In a robot's right shoulder, one drive swings the arm forwards and a second raises it sideways. Design the piece that carries the second on the first.

Their axes cross at the shoulder's centre, the datum. The first axis runs sideways and rises outwards by 20 degrees; its output face is 58 mm inboard of the datum. The second runs front to back and faces forwards; its output face is 33 mm in front. Both outputs have a 22 mm pilot, 2 mm high, six M4 screws on a 44 mm circle and a 4 mm dowel on that circle. The screws pass 7.5 mm of flange and then have 6.5 mm of thread. The dowels stand 2.5 mm out: the first drive's is straight in front of its axis, the second's straight below its axis, not tilted with the first.

The second drive's body turns with the arm in a ring 78 mm in diameter, which must pass freely behind its output face. A 4 mm cable leaves the centre of the first output and has to get out to the rear.

Peak torque is 107 N m on either axis. 50 a year.

The ring fills the space between the two outputs, so the load has to go round its front. That gives an angle: a thick block on the first drive and an 8 mm plate across the front of the second. I mill it from a solid block of 7075, since a joint at the corner would sit where the load turns.

The block is hollowed to 82 mm diameter, which leaves the ring 2 mm all round. Its M4 × 25 screws clamp 11 mm of metal, with their heads sunk in the hollow.

The neck between block and plate is 56 × 8 mm. The first drive's peak torque twists it to about 98 MPa. The front plate has no holes but those for the second drive: even a blind 4 mm hole in the middle of this neck would see up to four times that at its edge, about 390 MPa, which is close to where thick 7075 yields.

The front plate's bolt pattern is turned 20 degrees against the block, so the second drive stands upright. Its screw heads are sunk 4 mm. An 11 mm slot runs from the first drive's centre to the rear for the cable.

The model, in build123d:

```python
"""Shoulder bracket right. The origin is the shoulder's centre and -y is the front; x runs along the first axis, so the piece is drawn 20 degrees off its place in the robot."""

import functools
import math
from dataclasses import dataclass, replace
from build123d import *

X, Y, Z = Vector(1, 0, 0), Vector(0, 1, 0), Vector(0, 0, 1)
SHOULDER_RISE = 20
SHOULDER_REACH = 58
LEAD_IN = 0.5
BEARING_PRESS = 0.01  # the middle of seat M6 and of journal m5, for bearings with C3 play
CAP = "ISO4762"
FLAT = "ISO10642"
BEARINGS = {6800: (10, 19, 5), 6803: (17, 26, 5), 6805: (25, 37, 7)}  # ISO 15: bore, outside, width


@dataclass(eq=False)
class Module:
    """A hollow strain-wave joint. Its output face is z = 0, and the rest lies below."""
    name: str
    band: float  # the reducer's ring
    case: float
    length: float
    collar: float  # outside of a link's ring round the case
    flange: float
    flange_t: float
    pilot: float
    bolts: tuple  # output: circle, thread, count
    dowel: tuple
    ring_t: float
    ring_count: int  # screws into the case, whose friction carries the peak torque
    hub: float
    hub_t: float
    stator: float
    rotor: float
    stack: float
    brake_t: float
    bearing: int
    tube: tuple  # bore, outside
    case_screw: float
    side_screw: tuple  # thread, length, distance behind the ring
    cover_screw: tuple  # kind, thread, length, grip
    board: tuple  # diameter, screw circle, thread, thickness
    gear: tuple  # reducer size, ratio
    torque: tuple  # rated and peak, N m
    grams: tuple  # ring, flexspline, wave generator, stator, rotor

    def __post_init__(self):
        self.journal, self.seat, self.width = BEARINGS[self.bearing]
        self.tight, self.room = self.seat - BEARING_PRESS, self.stator + 1
        self.wall_circle = (self.case + self.room) / 2
        self.z_hub = -self.flange_t
        self.z_ring = self.z_hub - RUNNING_GAP
        self.z_case = self.z_ring - self.ring_t
        self.z_wave = self.z_hub - self.hub_t - 1
        self.z_side = self.z_case - self.side_screw[2]
        self.z_bearing = self.z_case - SEAL_ROOM
        self.z_motor = self.z_bearing - self.width
        self.z_stator = self.z_motor - 1
        self.z_brake = self.z_stator - self.stack - 1
        self.z_shield = self.z_brake - self.brake_t
        self.z_encoder = self.z_shield - self.width - 1
        self.z_tube = self.z_encoder - 3.2
        self.z_board = self.z_encoder - ENCODER_ROOM
        self.z_cover = COVER_T - self.length


RUNNING_GAP = 0.5
SEAL_ROOM = 2.5
ENCODER_ROOM = 4.5
COVER_T = 2.5
L = Module("L", band=76, case=70, length=66, collar=78, flange=74, flange_t=7.5, pilot=22, bolts=(44, 4, 6), dowel=(4, 14), ring_t=14, ring_count=8, hub=54, hub_t=6.5,
           stator=56, rotor=34, stack=15, brake_t=0, bearing=6803, tube=(10, 12), case_screw=3, side_screw=(4, 10, 11), cover_screw=(FLAT, 2, 6, COVER_T),
           board=(46, 40, 2, 1.6), gear=(20, 100), torque=(59, 107), grams=(170, 90, 50, 135, 42))
CHEEK_T = 8
ADD = Mode.ADD
CUT = Mode.SUBTRACT
HERE = Location()


def polar(radius, degrees):
    return radius * math.cos(math.radians(degrees)), radius * math.sin(math.radians(degrees))


def frame(origin, z, x=None):
    return Location(Plane(origin=origin, z_dir=z, x_dir=x))


def point(place, x=0, y=0, z=0):
    return (place * Pos(x, y, z)).position


def way(place, direction=Z):
    return point(place, *direction) - place.position


def joined(arcs):
    """A face inside arcs (start, middle, end) and the straight lines between them."""
    edges = []
    for (start, middle, end), following in zip(arcs, arcs[1:] + arcs[:1]):
        if (end - start).length > 1e-4:
            edges.append(Edge.make_three_point_arc(start, middle, end))
        if (following[0] - end).length > 1e-4:
            edges.append(Edge.make_line(end, following[0]))
    return Face(Wire(edges))


def outline(*corners, r=0):
    """A polygon of corners (u, v) or (u, v, radius); r rounds those that name no radius."""
    points, arcs = [Vector(c[0], c[1]) for c in corners], []
    for k, (p, corner) in enumerate(zip(points, corners)):
        radius = corner[2] if len(corner) > 2 else r
        a, b = (points[k - 1] - p).normalized(), (points[(k + 1) % len(points)] - p).normalized()
        half = math.radians(a.get_angle(b)) / 2
        leg = radius / math.tan(half)
        arcs.append((p + a * leg, p + (a + b).normalized() * (radius / math.sin(half) - radius), p + b * leg) if radius else (p, p, p))
    return joined(arcs)


def belt(*circles):
    """The outline of a belt laid anticlockwise round circles (u, v, radius); a negative radius is a hollow curve."""
    normals = []
    for (u, v, r), (u2, v2, r2) in zip(circles, circles[1:] + circles[:1]):
        normals.append(math.atan2(v2 - v, u2 - u) - math.acos((r - r2) / math.hypot(u2 - u, v2 - v)))
    arcs = []
    for k, (u, v, r) in enumerate(circles):
        sweep = (normals[k] - normals[k - 1]) % (math.tau if r >= 0 else -math.tau)
        arcs.append(tuple(Vector(u, v) + Vector(*polar(r, math.degrees(normals[k - 1] + sweep * f))) for f in (0, 0.5, 1)))
    return joined(arcs)


def disc(d, u=0, v=0):
    return Face(Wire.make_circle(d / 2, Plane((u, v, 0))))


def box(u0, u1, v0, v1, r=0):
    return outline((u0, v0), (u1, v0), (u1, v1), (u0, v1), r=r)


def coved(sketch, r):
    """With its hollow corners rounded, as a cutter leaves them."""
    face, hollow = sketch.faces()[0], []
    for corner in face.outer_wire().vertices():
        p = Vector(corner)
        a, b = [(e % t) * (1 - 2 * t) for e in face.edges() for t in (0, 1) if (e @ t - p).length < 1e-4]
        if (a + b).length > 0.02 and not face.is_inside(p + (a + b).normalized() * 0.05):
            hollow.append(corner)
    return face.fillet_2d(r, hollow)


def along_x(sketch, x0, x1, mode=ADD, at=HERE):
    """Extrudes a sketch in (y, z)."""
    extrude(at * Location(Plane.YZ.offset(x0)) * sketch, x1 - x0, dir=way(at, X), mode=mode)


def along_y(sketch, y0, y1, mode=ADD, at=HERE):
    """Extrudes a sketch in (x, z)."""
    extrude(at * Location(Plane.XZ.offset(-y0)) * sketch, y1 - y0, dir=way(at, Y), mode=mode)


def turned(*corners, mode=ADD, at=HERE):
    """Revolves a profile of corners (diameter, z) or (diameter, z, chamfer) about z."""
    points, profile = [Vector(c[0] / 2, 0, c[1]) for c in corners], []
    for k, (p, corner) in enumerate(zip(points, corners)):
        beside = points[k - 1], points[(k + 1) % len(points)]
        profile += [p + (q - p).normalized() * corner[2] for q in beside] if len(corner) > 2 else [p]
    revolve(at * Face(Wire.make_polygon(profile)), Axis(at.position, way(at)), mode=mode)


def bore(d, z0, z1, at=HERE, lead=(1, 1)):
    """Cuts a bore from z0 up to z1, with a lead-in at the ends named."""
    low = [(d + 2 * LEAD_IN, z0), (d, z0 + LEAD_IN)] if lead[0] else [(d, z0)]
    high = [(d, z1 - LEAD_IN), (d + 2 * LEAD_IN, z1)] if lead[1] else [(d, z1)]
    turned((0, z0), *low, *high, (0, z1), mode=CUT, at=at)


PITCH = {1.6: 0.35, 2: 0.4, 2.5: 0.45, 3: 0.5, 4: 0.7, 5: 0.8, 6: 1, 8: 1.25, 10: 1.5, 12: 1.75}  # ISO 261
CLEARANCE = {1.6: 1.8, 2: 2.4, 2.5: 2.9, 3: 3.4, 4: 4.5, 5: 5.5, 6: 6.6, 8: 9, 10: 11, 12: 13.5}  # ISO 273
COUNTERBORE = {1.6: 3.3, 2: 4.5, 2.5: 5, 3: 6, 4: 7.5, 5: 9, 6: 11}  # the head has at least the shank's room
LENGTHS = (4, 5, 6, 8, 10, 12, 14, 16, 18, 20, 25, 30, 35, 40)


@dataclass(frozen=True)
class Hole:
    at: Vector
    along: Vector
    d: float
    depth: float
    tap: float = 0
    tap_depth: float = 0
    countersink: float = 0
    flat: bool = False  # a counterbore
    reamed: bool = False
    through: bool = False


@dataclass(frozen=True)
class Screws:
    """A pattern of screws: the seats of their heads, and the grip from there to the thread."""
    kind: str
    d: float
    length: float
    grip: float
    seats: list

    def at(self, place):
        return replace(self, seats=[place * seat for seat in self.seats])

    def only(self, *which):
        return replace(self, seats=[self.seats[k] for k in which])

    def clear(self, sunk=0, skip=0, wide=0):
        """Clearance holes, with the heads sunk below the face; skip: what other pieces take of the grip."""
        cone = round(2.24 * self.d + 0.04, 1) if self.kind == FLAT and not skip else 0
        holes = [Hole(point(s, z=-skip), -way(s), CLEARANCE[self.d], self.grip - skip, countersink=cone, through=True) for s in self.seats]
        return [Hole(point(s, z=sunk), -way(s), wide or cone or COUNTERBORE[self.d], sunk, flat=True) for s in self.seats if sunk] + holes

    def tapped(self, through=0):
        """The threads; through: the wall that they pass."""
        pitch = PITCH[self.d]
        thread = through or math.ceil(2 * (self.length - self.grip + 1.5 * pitch)) / 2
        depth = through or math.ceil(2 * (thread + 1.6 * pitch)) / 2
        return [Hole(point(s, z=-self.grip), -way(s), round(self.d - pitch + 1e-3, 2 if self.d < 3 else 1), depth, self.d, thread, through=bool(through)) for s in self.seats]


def bolt_circle(d, z, angles, out=Z):
    return [frame((*polar(d / 2, a), z), out) for a in angles]


def plain(places, d, depth, **kind):
    """Holes that go in at these places."""
    return [Hole(p.position, -way(p), d, depth, **{"through": True, **kind}) for p in places]


def drilled(part, *patterns, unmilled=None):
    """The finished piece; it keeps its list of holes, and its shape before them."""
    blank, holes, tools = part.part, [h for pattern in patterns for h in pattern], []
    for h in holes:
        depth = h.depth + 0.3 * h.through
        steps = [(h.d, -0.3), (h.d, depth)]
        if h.tap:
            steps = [(h.tap, -0.3), (h.tap, depth)] if h.through else [(h.tap, -0.3), (h.tap, h.tap_depth), (h.d, h.tap_depth), (h.d, depth)]
        elif h.countersink:
            steps = [(h.countersink, -0.3), (h.countersink, 0), (h.d, (h.countersink - h.d) / 2), (h.d, depth)]
        profile = Wire.make_polygon([(0, 0, -0.3), *[(d / 2, 0, z) for d, z in steps], (0, 0, depth)])
        tools.append(frame(h.at, h.along) * Rot(0, 0, 20) * Solid.revolve(Face(profile), 360, Axis.Z))
    piece = Part(blank.solids())
    for flat in (True, False):
        batch = [tool for tool, h in zip(tools, holes) if h.flat == flat]
        piece = Part(piece.cut(*batch).solids()) if batch else piece
    piece.blank, piece.holes, piece.unmilled = blank, holes, unmilled
    return piece


def output_screws(m, seat):
    """Through a link and the output flange into the flexspline's hub; seat: height of the heads above the output face."""
    circle, d, count = m.bolts
    length = max(n for n in (*LENGTHS, 22) if n <= seat + m.flange_t + m.hub_t)
    return Screws(CAP, d, length, seat + m.flange_t, bolt_circle(circle, seat, [(k + 0.5) * 360 / count for k in range(count)]))


def output_holes(m, at, thick, seat):
    """What a link of this thickness has on an output flange: screw holes and the dowel's."""
    dowel = plain([at * p for p in bolt_circle(m.bolts[0], 0, [0], -Z)], m.dowel[0] + 0.1, thick)
    return output_screws(m, seat).at(at).clear(sunk=thick - seat) + dowel


SHOULDER_TILT = Rot(0, -SHOULDER_RISE, 0)
SHOULDER_PITCH_AT = frame((-SHOULDER_REACH, 0, 0), X, -Y)  # in the shoulder bracket
HALF_L = L.length / 2
ROLL_AT = frame((0, -HALF_L, 0), -Y, -Z)  # a drive centred on a fore-aft axis, its output in front


def across(screws):
    """The mirror image of a pattern in x = 0."""
    return replace(screws, seats=[reflected(seat) for seat in screws.seats])


def reflected(place):
    """Where a piece that is symmetric in its own y = 0 lies as its mirror image in x = 0."""
    return frame(*[Vector(-v.X, v.Y, v.Z) for v in (place.position, way(place), way(place, X))])


@functools.cache
def make_shoulder_bracket_left():
    """From the pitch drive's flange round to the front of the roll drive."""
    front = -HALF_L - CHEEK_T
    with BuildPart() as bracket:
        along_x(coved(disc(66) + box(front, 0, -28, 28), 20), -SHOULDER_REACH, -28)
        along_y(disc(L.collar + 4), -HALF_L, 40, CUT)
        along_y(coved(disc(72) + box(-30, 0, -28, 28), 12), front, -HALF_L)
        along_y(belt((9.5 - SHOULDER_REACH, 0, 5.5), (0, 0, 5.5)), 0, 40, CUT)  # the cable's way
        bore(L.pilot, 0, 30, SHOULDER_PITCH_AT, (1, 0))
        bore(L.pilot, 0, 3, ROLL_AT, (1, 0))
        along_y(disc(33), front, front + 1.5, CUT)
    return drilled(bracket, output_screws(L, 11).at(SHOULDER_PITCH_AT).clear(sunk=16), plain([SHOULDER_PITCH_AT * frame((L.bolts[0] / 2, 0, 0), -Z)], 4.1, 4, through=False),
                   output_holes(L, SHOULDER_TILT.inverse() * ROLL_AT, CHEEK_T, 4))  # no others in front, where the neck is twisted


def thread(male, d, z0, z1, pitch=None):
    return {"male": male, "d": d, "pitch": pitch or PITCH[d], "from": [0, 0, z0], "to": [0, 0, z1]}


piece = make_shoulder_bracket_left()

def across(v):
    return Vector(-v.X, v.Y, v.Z)
other = Part(mirror(piece, Plane.YZ).solids())
other.blank = mirror(piece.blank, Plane.YZ)
other.holes = [replace(h, at=across(h.at), along=across(h.along)) for h in piece.holes]

result = other
```
